This arm joins a robot's shoulder (A2) to its elbow (A3), standing beside both. Datum: A2's axis at the robot's mid-plane. x points to A3, 850 mm away; s runs outward along the axes; z is up with the arm level.

- A2 reducer: seat s = 88, pilot Ø316, 24 M12 on Ø344, Ø304 case to s = 170.
- A3 reducer: seat s = 125, pilot Ø232, 16 M10 on Ø256, Ø226 case to s = 187.
- Ø40 buffers meet it 207 mm from A2 at s = 106, on faces along x and 36° below; and at x = 679, s = 115, z = ±25.
- Zero notches: radius 185 round A2, s = 104, 130° above x; radius 140 round A3, s = 131, 80° below x.
- Two Ø42 conduits pass inside from A2 to A3, in holders at x = 260 and 600, each with two M6 threads at z = ±58. One earth lead ends here.

Peak torque: 7,900 Nm at A2, 3,900 Nm at A3. 1,500 a year.

Bending, twist and the conduits all call for a closed hollow beam. I cast it in ductile iron, round one core, with an 11 mm wall. The core is held in four openings that the arm needs anyway: the two reducer bores, and cable openings of Ø176 and Ø196 in the outer face.

Where the beam is narrowest it is 208 mm high and about 181 mm wide. As a square-cornered box its modulus is 485,000 mm³, so 7,900 Nm gives 16 MPa. The rounded corners raise that somewhat; the hubs round the openings need a test.

Round each reducer a flange 38 mm deep holds the blind threads and an 18 mm deep pilot bore. The stop lugs are cast on: a 36° sector at A2 and a 50 mm block near A3. Flat pads inside the inner wall take the conduit holders, which are screwed on from outside. The spot faces for these screws lie 12 mm from the pads. At 14 mm they wouldn't clean up: on one side the drafted wall would lie up to about 1.3 mm below them, and the heads would bear on an edge. The screws are M6x20, which reach 8 mm into the holders' threads. The earth lead leaves through a gland hole to an M6 thread beside it. The notches are drilled into the flange rims.

The part in CadQuery (millimetres):

```python
"""Link arm. Datum, x and z are those of the brief; s runs toward -y."""

import math
import cadquery as cq


class Bolts:
    """A set of screws: thread, length, clamped thickness, and places on the joint face."""

    def __init__(self, d, length, grip, spots):
        self.d = d
        self.length = length
        self.grip = grip
        self.spots = spots

    @property
    def thread_depth(self):
        return self.length - self.grip + 2 * PITCH[self.d]

    @property
    def drill_depth(self):
        return self.thread_depth + 2 * PITCH[self.d]


class Reducer:
    """A cycloidal reducer; z = 0 is the carrier's face, and the unit lies toward +z."""

    def __init__(self, flange_d, pilot_d, body_d, flange, length, case_bolts):
        self.flange_d = flange_d
        self.pilot_d = pilot_d
        self.body_d = body_d
        self.flange = flange  # from z, to z
        self.length = length
        self.case_bolts = case_bolts


def circle(d, count, first=0.0):
    return tuple((d / 2 * math.cos(a), d / 2 * math.sin(a)) for a in (math.radians(first + 360 * k / count) for k in range(count)))


def on_y(y, x=0, way=1):
    return cq.Plane((x, y, 0), (1, 0, 0), (0, way, 0))


LINK_LENGTH = 850
ZEROING = {"A2": -90, "A3": 90}  # where each axis's gauge stands over its notch
LEAD_IN = 0.5
STOCK = 4  # on the machined faces of the large castings
DRAFT = 1.5
DRAIN_D = 8  # holes that take the fixture screws, and drain the castings
PITCH = {10: 1.5, 12: 1.75}  # ISO 261
CLEARANCE = {6: 6.6}  # ISO 273
NOTCH = (6, 2, 4)  # countersink, drill, depth
MAIN = Reducer(370, 316, 304, (22, 50), 132, Bolts(12, 45, 23, circle(344, 24, 232.5)))
ELBOW = Reducer(280, 232, 226, (20, 42), 104, Bolts(10, 40, 22, circle(256, 16, 11.25)))
A2_Y = -38
A2_GAUGE_AT = (140, -104)
A3_GAUGE_AT = (-10, -131)
A2_LUG = (224, 36, -90)  # a sector on the link arm's flange: radius, angle, end
A3_LUG = (150, 192, 25, -97)  # from r, to r, half width, end
LINK_ROWS = [(x, -half, half, inner, outer, widest, 0, 2.8, 2.8) for x, half, inner, widest, outer in (
    (0, 170, 94, 112, 340), (60, 163, 96, 118, 350), (140, 141, 112, 142, 362), (230, 124, 138, 170, 370), (430, 113, 152, 184, 376),
    (620, 104, 152, 184, 366), (700, 107, 146, 178, 356), (775, 134, 138, 168, 345), (LINK_LENGTH, 149, 133, 165, 337))]
LINK_WALL = 11
CROWN_X, CROWN_Y, CROWN_R = 430, -340, (2500, 900)  # the outer face: along and across
CROWN_SHIFT = 17  # of each half's centre, for draft at the parting
LINK_OPENINGS = ((30, 176), (LINK_LENGTH, 196))  # place, diameter
LINK_CAPS_X = (228, 650)
A3_Y = -83
LINK_SEATS = ((MAIN, on_y(A2_Y, way=-1)), (ELBOW, on_y(A3_Y, LINK_LENGTH, way=-1)))
LINK_FLANGE_T, CASE_PILOT = 38, 16
LINK_HOLDER_SEATS, LINK_PAD_W = [on_y(-158, 260), on_y(-170, 600)], 36  # inside
LINK_HOLDER_BOLTS, LINK_SPOT_D = Bolts(6, 20, 12, ((0, -58), (0, 58))), 14  # deep enough for the spot faces to clean up on the drafted wall
LINK_EARTH, LINK_GLAND, LINK_GLAND_SPOT_D = on_y(-150.5, 360), on_y(-153.5, 435), 28
EARTH_SCREW_D, LEAD_GLAND_D = 6, 16
SIDE = on_y(0, way=-1)  # a link seen from the near side


def outline(points):
    """A flat outline of (x, y) corners; a third number rounds that corner."""
    corners = [p[:2] for p in points]
    sketch = cq.Sketch().polygon([*corners, corners[0]])
    for x, y, radius in [p for p in points if len(p) > 2]:
        sketch = sketch.reset().vertices(cq.selectors.NearestToPointSelector((x, y, 0))).fillet(radius)
    return sketch.reset()


def turn(points, at, spots=((0, 0),)):
    """Revolves a half section of (radius, height) corners, at each spot of a plane."""
    shape = cq.Workplane("XZ").placeSketch(outline(points)).revolve(360, (0, 0, 0), (0, 1, 0)).val()
    return cq.Workplane(at).pushPoints(spots).eachpoint(lambda spot: shape.moved(spot), True)


def band(inner, outer, z0, z1):
    """The half section of a plain ring or disc, from its diameters."""
    return [(inner / 2, z0), (outer / 2, z0), (outer / 2, z1), (inner / 2, z1)]


def bore(d, depth):
    """The half section of a bore below z = 0, with a lead-in at its mouth."""
    return [(0, 0), (d / 2 + LEAD_IN, 0), (d / 2, -LEAD_IN), (d / 2, -depth), (0, -depth)]


def lug(x0, x1, y0, y1, radius, below, above):
    """A cast block with draft both ways from z = 0."""
    slope = math.tan(math.radians(DRAFT))
    levels = [(z, abs(z) * slope) for z in sorted({-below, 0, above})]
    sections = [
        cq.Sketch().rect(x1 - x0 - 2 * e, y1 - y0 - 2 * e).vertices().fillet(radius)
        .moved(cq.Location(((x0 + x1) / 2, (y0 + y1) / 2, z)))
        for z, e in levels
    ]
    return cq.Workplane("XY").placeSketch(*sections).loft(ruled=True)


def tap(bolts, at):
    """The tapped holes of a set of screws, down from the joint face."""
    core = (bolts.d - PITCH[bolts.d]) / 2
    tip = bolts.drill_depth + core * math.tan(math.radians(20))
    return turn([(0, 0), (bolts.d / 2, 0), (bolts.d / 2, -bolts.thread_depth), (core, -bolts.thread_depth),
                 (core, -bolts.drill_depth), (0, -tip)], at, bolts.spots)


def clear(bolts, at, sink_d, sink):
    """The clearance holes of a set of screws, up from the joint face, with their counterbores."""
    r, top = CLEARANCE[bolts.d] / 2, bolts.grip
    return turn([(0, 0), (r, 0), (r, top), (sink_d / 2, top), (sink_d / 2, top + sink), (0, top + sink)], at, bolts.spots)


def notch(at):
    sink, d, depth = NOTCH
    return turn([(0, 1), (sink / 2 + 1, 1), (d / 2, (d - sink) / 2), (d / 2, -depth), (0, -depth - 0.3 * d)], at)


def section(x, y0, y1, z0, z1, mid, crest, n0, n1, slope):
    """The outline across X at x: widest at height mid, highest at crest; n is 2 for an ellipse and 6 for nearly square, on the y0 and the y1 side."""
    edges = []
    for high in (z1 - mid, z0 - mid):
        points = []
        for k in range(17):
            c, s = math.cos(k * math.pi / 16), math.sin(k * math.pi / 16)
            n, half = (n1, y1 - crest) if c > 0 else (n0, crest - y0)
            size = (abs(c) ** n + abs(s) ** n) ** (1 / n)
            lean = min(slope * abs(high), 0.6 * half)
            points.append(cq.Vector(x, crest + (half - lean * s / size) * c / size, mid + high * s / size))
        ways = [cq.Vector(0, -lean, way * high) * (math.pi / 16) for way in (1, -1)]
        edges.append(cq.Edge.makeSpline(points, tangents=ways, parameters=[float(k) for k in range(17)], scale=False))
    return cq.Wire.assembleEdges(edges)


def even(rows, count):
    """Rows at even steps, on curves that pass through the given ones and never overshoot them."""
    gaps = [math.hypot(b[0] - a[0], max(abs(v - u) for u, v in zip(a[1:5], b[1:5]))) for a, b in zip(rows, rows[1:])]
    rates = [[(v - u) / h for u, v in zip(a, b)] for a, b, h in zip(rows, rows[1:], gaps)]
    slopes = [rates[0], *([2 * p * q / (p + q) if p * q > 0 else 0 for p, q in zip(a, b)] for a, b in zip(rates, rates[1:])), rates[-1]]
    out = []
    for i in range(count):
        s, k = i * sum(gaps) / (count - 1), 0
        while k < len(gaps) - 1 and s > gaps[k]:
            s, k = s - gaps[k], k + 1
        t, h = s / gaps[k], gaps[k]
        out.append([(1 + 2 * t) * (1 - t) ** 2 * a + t * (1 - t) ** 2 * h * p + t * t * (3 - 2 * t) * b + t * t * (t - 1) * h * q
                    for a, b, p, q in zip(rows[k], rows[k + 1], slopes[k], slopes[k + 1])])
    return out


def barrel(row, way):
    """Rows that close a body round the Z axis through the given row, toward +X or -X."""
    x, y0, y1, z0, z1, mid, crest, n, _ = row
    rows = []
    for angle in (12, 24, 36, 48, 60, 70, 78, 84):
        s, c = math.sin(math.radians(angle)), math.cos(math.radians(angle))
        high = (1 - s ** n) ** (1 / n)
        rows.append((x + way * y1 * s, y0 * c, y1 * c, mid + (z0 - mid) * high, mid + (z1 - mid) * high, mid, crest, n, n))
    return rows[::way]


def inset(rows, wall):
    """The rows of the room inside a wall."""
    out = []
    for k, row in enumerate(rows):
        a, b = rows[max(k - 1, 0)], rows[min(k + 1, len(rows) - 1)]
        sides = [row[i] + wall * math.hypot(1, (b[i] - a[i]) / (b[0] - a[0])) * (1 if i % 2 else -1) for i in range(1, 5)]
        out.append((row[0], *sides, *row[5:]))
    return out


def body(rows, at, count=24, draft=0.0):
    """A smooth solid along the X of at, through rows (x, y0, y1, z0, z1, mid, crest, n0, n1)."""
    slope = math.tan(math.radians(draft))
    wires = [section(*row, slope).moved(cq.Location(at)) for row in even(rows, count)]
    return cq.Workplane(obj=cq.Solid.makeLoft(wires))


def case_face(size, seat):
    """The face that a reducer's case is bolted to, looking at the case."""
    return on_y(seat.origin.y - size.flange[1], seat.origin.x)


def notch_seat(x, size, angle, y):
    """The seat of a notch on the rim of a link arm's flange; it leans with its ear's draft."""
    return cq.Plane(
        cq.Location((x, 0, 0), (0, 1, 0), angle)
        * cq.Location((size.flange_d / 2, y, 0), (0, 0, 1), -DRAFT)
        * cq.Location(cq.Plane((0, 0, 0), (0, 0, 1), (1, 0, 0)))
    )


LINK_NOTCHES = [notch_seat(0, MAIN, A2_GAUGE_AT[0] - ZEROING["A2"], A2_GAUGE_AT[1]),
                notch_seat(LINK_LENGTH, ELBOW, A3_GAUGE_AT[0] + ZEROING["A3"], A3_GAUGE_AT[1])]


def link_body(wall=0):
    """The link arm's flowing body under its crowned outer face; outside, it has draft from the parting z = 0."""
    rows, (along, across) = inset(LINK_ROWS, wall), CROWN_R
    rows = barrel(rows[0], -1) + rows + barrel(rows[-1], 1)
    if wall:
        flowing = body(rows, SIDE, 44)
    else:
        parted = [(x, z0, z1, y0, y1, crest, mid, *n) for x, y0, y1, z0, z1, mid, crest, *n in rows]
        flowing = body(parted, cq.Plane((0, 0, 0), (1, 0, 0), (0, 0, -1)), 44, DRAFT)
    middle, reach = along - across, across - wall
    high = math.hypot(reach, CROWN_SHIFT) - CROWN_SHIFT
    crown = (
        cq.Workplane(cq.Plane((CROWN_X, CROWN_Y + along, 0), (-1, -2, 0), (-2, 1, 0)))
        .moveTo(middle + reach, 0)
        .threePointArc((middle, high), (middle - reach, 0))
        .threePointArc((middle, -high), (middle + reach, 0))
        .close()
        .revolve(54, (0, 0, 0), (0, 1, 0))
    )
    return flowing.intersect(crown)


def link_cap_seats():
    along = CROWN_R[0]
    return [cq.Plane(cq.Location((CROWN_X, CROWN_Y + along, 0), (0, 0, 1), math.degrees(math.asin((x - CROWN_X) / along)))
                     * cq.Location(on_y(-along, way=-1))) for x in LINK_CAPS_X]


def link_flange(size):
    z = size.flange[1]
    return [(0, z), (size.flange_d / 2, z), (size.flange_d / 2, z + LINK_FLANGE_T, 10), (0, z + LINK_FLANGE_T + 8)]


def link_opening(d):
    """The half section of the core that forms a cable opening."""
    return [(0, 230), (d / 2, 230), (d / 2, 380), (0, 386)]


def link_bore(size):
    """The half section of the core that forms a reducer's room."""
    r, z = size.body_d / 2 + 2, size.flange[1]
    return [(0, z - 58), (r - 3, z - 50), (r - 3, z + CASE_PILOT - 3), (r, z + CASE_PILOT), (r, size.length + 4, 4), (0, size.length + 4)]


def shoulder_lug():
    r, angle, end = A2_LUG
    sector = (
        cq.Workplane("XY")
        .polyline([(r / 4, -200), (r, -200), (r, 0), (r / 4, 0)])
        .close()
        .revolve(angle, (0, 0, 0), (0, 1, 0))
    )
    return lug(r / 2, r + 20, -160, end, 5, r, 0).intersect(sector)


def link_skin():
    skin = link_body()
    for size, seat in LINK_SEATS:
        skin = skin.union(turn(link_flange(size), seat))
    skin = skin.union(shoulder_lug())
    return skin.union(lug(LINK_LENGTH - A3_LUG[1], LINK_LENGTH - A3_LUG[0], -165, A3_LUG[3], 8, A3_LUG[2], A3_LUG[2]))


def link_room():
    room = link_body(LINK_WALL)
    for size, seat in LINK_SEATS:
        room = room.cut(turn(band(0, size.flange_d - 4, 0, size.flange[1] + LINK_FLANGE_T), seat))
        room = room.union(turn(link_bore(size), seat))
    for x, d in LINK_OPENINGS:
        room = room.union(turn(link_opening(d), on_y(0, x, way=-1)))
    for seat in LINK_HOLDER_SEATS:
        room = room.cut(cq.Workplane(seat).rect(LINK_PAD_W, 300).extrude(2 * LINK_WALL))
    return room


part = link_skin().cut(link_room())
for size, seat in LINK_SEATS:
    part = part.cut(turn(bore(size.pilot_d, CASE_PILOT + 2), case_face(size, seat)))
    part = part.cut(tap(size.case_bolts, case_face(size, seat)))
for seat in link_cap_seats():
    part = part.cut(cq.Workplane(seat).workplane(offset=1).circle(DRAIN_D / 2).extrude(-(LINK_WALL + 2)))
for seat in LINK_HOLDER_SEATS:
    part = part.cut(clear(LINK_HOLDER_BOLTS, seat, LINK_SPOT_D, STOCK))
for d, spot_d, seat in ((EARTH_SCREW_D, LINK_SPOT_D, LINK_EARTH), (LEAD_GLAND_D, LINK_GLAND_SPOT_D, LINK_GLAND)):
    part = part.cut(cq.Workplane(seat).circle(spot_d / 2).extrude(STOCK))
    part = part.cut(cq.Workplane(seat).circle(d / 2).extrude(-LINK_WALL))
for seat in LINK_NOTCHES:
    part = part.cut(notch(seat))

result = part
```
